- Keeps warm, foaming return oil from running straight to the pump's suction in a welded steel tank.
- Datum: centre of the tank's floor. Inside, the tank is 276 x 276 mm and 340 mm high, and holds 20 L, about 260 mm deep.
- Return pipe: 22 mm, at x -70, y 70. Suction strainer: 24 mm, at x 90, y 20. Level float: 22 mm, at x -5, y -5. All hang from the lid.
- Drain: in the floor at x 55, y 0. The machine may stand on a slope when it is drained.
- Flow: 26 L/min.
- The part goes in before the lid is welded on, and can be welded to the floor and to the wall at y 138.
- 60 a year.

A single flat sheet between return and suction is enough if it forces the oil to take the long way. It is laser-cut from 1.5 mm S355, which welds to the tank. Oil stands on both sides, so it carries almost no load.

It stands at x 20, between the float and the strainer. It is 215 mm long from the wall, which leaves a 61 mm gap at its free end. At 260 mm of oil the flow there is 26 L/min through 61 × 260 mm, or 27 mm/s, slow enough for air to rise.

The height is 280 mm, 20 mm above the oil, so nothing short-cuts over the top, and air still passes under the lid. The lower corner at the wall is nipped off by 12 mm. Oil can pass there when the tank leans toward that wall, where the free end is no help.

CAD program (CadQuery, mm):

```python
"""Tank baffle. Stands between return and suction, so that the oil goes round its free end; the nipped corner lets the tank drain.
Drawn flat from the foot of the tank's wall, at x 20, y 138 of the tank: X runs along the tank's y, Y is up, and Z, the thickness, runs toward the strainer."""

import cadquery as cq

T1 = 1.52
BAFFLE = (20, 215, 280)

_, length, height = BAFFLE
result = (
    cq.Workplane("XY", origin=(-length, 0, 0))
    .box(length, height, T1, centered=False)
    .edges("|Z").edges(">X and <Y").chamfer(12)
    .edges("|Z").edges("<X and >Y").fillet(20)
)
```
